A scanner and a camera stand up through an opening in the top of a robot's front cover. Seen from above, the edge of that opening needs a neat trim that belongs to the cover, not to the instruments.

Datum: the scanner's axis on the cover's top face.

- Scanner head: 76 mm in diameter.
- Camera: 35 mm to each side, its front 53 mm ahead of the axis. It looks forward from 8 mm above the face, down to 29° below level, and this view must stay free.
- Keep 2.5 mm clear of both.
- Opening's edge: 42 mm to each side of the scanner, about 38 mm at the camera.
- A wall of the body stands 41 mm behind the axis.
- The scan beam passes 14 mm above the face and must stay free.
- The cover is pulled off forward, with this trim on it and the instruments in place.
- No load but cleaning. Indoors, 2,000 a year.

The cover leaves forward while the instruments stay, so the trim has to be open at the rear. It is a U in black ABS, injection moulded and glued to the cover.

Two cheeks, cut from a cone of 50 mm radius, flank the scanner. They lean inward at 30° and are 12 mm high, which stays 2 mm under the beam. Straight legs carry them 40 mm rearward and stop 1 mm short of the wall.

At the scanner, the space between the cheeks is 81 mm wide: the 76 mm head and 2.5 mm on each side. It runs 55.5 mm forward, which leaves the same 2.5 mm before the camera.

A full cone at the front would stand where the camera looks out. There only a flat rim remains, 2 mm thick, 4 mm wide before the camera and 7 mm beside it. It ties the cheeks together, so the trim can be handled and glued as one piece. Walls are about 2 mm.

A space 81 mm wide all the way would miss the opening's edge beside the camera. Its side would stand 40.5 mm from the middle and the edge about 38 mm, so a strip of the cover up to 3 mm wide would show inside the rim. The space therefore follows the scanner's head round to 15 mm ahead of the axis, and is 75 mm wide from there forward. That still leaves 2.5 mm on each side of the camera. The front corners of the space have a radius of 2.5 mm: a larger one would come closer than that to the camera's corners.

CAD program (build123d, mm):

```python
"""Scanner collar. Trim only: it comes off with the front shell, past scanner and depth camera. A low rim round the camera ties its two cheeks together."""

import math
from build123d import *

SEAM = 0.5
KEEL_FRONT_Y = -130
LIDAR_D = 76
COLLAR_D = 100
SENSOR_GAP = 2.5  # scanner and depth camera stand on the chassis, this far from every cover
LIDAR_Y = KEEL_FRONT_Y - SEAM - SENSOR_GAP - LIDAR_D / 2
CAMERA = (70, 14, 10)
CAMERA_Y = -214
NOSE_RIM = 4
Y = Vector(0, 1, 0)


def tan(degrees):
    return math.tan(math.radians(degrees))


def outline(points, radius=0):
    """A polygon, with all its corners rounded."""
    with BuildSketch() as sketch:
        with BuildLine():
            Polyline(*points, close=True)
        make_face()
        if radius:
            fillet(sketch.vertices(), radius)
    face = sketch.face()
    return face if face.normal_at().Z > 0 else -face


def mirrored(points):
    """The right half of an outline, and its left half."""
    return [*points, *[(-x, y) for x, y in reversed(points)]]


def oblong(width, length, radius):
    return outline([(-width / 2, -length / 2), (width / 2, -length / 2), (width / 2, length / 2), (-width / 2, length / 2)], radius)


CAMERA_ROOM = (CAMERA[0] / 2 + SENSOR_GAP, CAMERA_Y - CAMERA[2] - SENSOR_GAP)
COLLAR_BORE = LIDAR_D + 2 * SENSOR_GAP


def collar_body(wall, leg):
    """Half a cone round the scanner, drawn out rearward toward the wall of the body."""
    r, top = COLLAR_D / 2 - 1.15 * wall, 12 - wall
    with BuildPart() as body:
        revolve(Plane.XZ * outline([(0, 0), (r, 0), (r - top * tan(30), top), (0, top)]), -Axis.Z, 180)
        extrude(Plane.XZ * outline(mirrored([(r, 0), (r - top * tan(30), top)])), leg, dir=Y)
    return body.part


leg, x, nose = KEEL_FRONT_Y - LIDAR_Y - 1, COLLAR_BORE / 2, LIDAR_Y - CAMERA_ROOM[1]
with BuildPart() as collar:
    add(collar_body(0, leg))
    extrude(Pos(0, -(nose + NOSE_RIM) / 2) * oblong(2 * (x + NOSE_RIM), nose + NOSE_RIM, 2 * NOSE_RIM), 2)
    add(collar_body(2, leg), mode=Mode.SUBTRACT)
    with BuildSketch():  # round the scanner and open to the rear; narrower at the camera, to cover the opening's edge
        with Locations((0, leg)):
            SlotCenterToCenter(2 * leg, COLLAR_BORE, rotation=90)
        add(oblong(2 * CAMERA_ROOM[0], 2 * nose, SENSOR_GAP))  # rounder corners would come too near the camera's
    extrude(amount=20, mode=Mode.SUBTRACT)

result = collar.part
```
